Two of these bars form the sides of a tool carriage that rolls along a robot's boom. Lengths are from the carriage's middle, depths from the underside of the table on top.

- Roller brackets bolt to the bar's outer face, 150 from the carriage's centre line, at 240 ahead and behind. Each has four M12 x 55 bolts through 25 of bracket: 33 either side of its middle, 18.75 and 54.75 deep.
- Buffer seats, 70 high, are welded to the ends; their inner faces are at 521.
- A lifting eye needs an M12 thread at 400 ahead, 35 deep.
- Machinery inside reaches 102.5 from the centre line; the lane's top lies 88 deep.
- Each roller carries up to 14 kN, up or down. The tool's mount stiffens the frame from the front end to 96 ahead of the middle.
- 160 a year.

Behind the stiffened mount, the rear roller bends the bar on its own: 14 kN x 336 mm = 4.7 kN m. A bar 70 mm deep and 40 mm thick sees 144 MPa, even if the table above it is ignored. That is comfortable in S355.

The same section suits the neighbours. Its 70 mm matches the buffer seats and stays above the lane's top. Its 40 mm leaves 7.5 mm to the machinery inside and gives the 55 mm bracket bolts 30 mm of thread.

So the part is a piece of 70 x 40 flat bar, sawn to 1042 mm. It has nine M12 holes right through: four for each bracket and one for the lifting eye. Through holes make left and right bars the same piece. They are drilled after welding, so that the roller brackets sit true to the finished carriage.

The model, in build123d:

```python
"""Carriage bar, drawn about its own middle: x = 0 lies 130 from the carriage's centre line, -y points ahead, and z = 0 lies 35 below the table's underside."""

from build123d import *

BOOM_Z = 957
BOOM_T = 20
FLANGE_T = 15
LANE_Z = BOOM_Z + BOOM_T
WEB_Z = LANE_Z + FLANGE_T
STRIP_T = 5
CARRIAGE_Y = 560
BUMPER_L = 24
BAR_W = 40
BAR_H = 70
BAR_Z = 1155
BUMPER_SEAT_T = 15
BAR_Y = CARRIAGE_Y - BUMPER_L - BUMPER_SEAT_T
BRACKET_Y = 240
BRACKET_BOLTS = [(y, z) for y in (-33, 33) for z in (94, 130)]
BAR_CAP_Y = -400
TRACK_D = 88.4
TRACK_Z = WEB_Z + STRIP_T + TRACK_D / 2 + 0.05
SIDES = (-1, 1)
X = Vector(1, 0, 0)
CUT = Mode.SUBTRACT


def aim(at, way, across=None):
    """A place whose z axis points along way."""
    return Plane(at, x_dir=across, z_dir=way).location


def pegs(d, length, way, *starts, mode=Mode.ADD):
    with Locations(*(aim(at, way) for at in starts)):
        Cylinder(d / 2, length, align=(Align.CENTER, Align.CENTER, Align.MIN), mode=mode)


def drilled(d, depth, way, *mouths):
    pegs(d, depth, way, *mouths, mode=CUT)


with BuildPart() as bar:
    Box(BAR_W, 2 * BAR_Y, BAR_H)
    drilled(12, BAR_W, -X, *((BAR_W / 2, s * BRACKET_Y + y, TRACK_Z + z - BAR_Z) for s in SIDES for y, z in BRACKET_BOLTS))
    drilled(12, BAR_W, -X, (BAR_W / 2, BAR_CAP_Y, 0))

result = bar.part
```
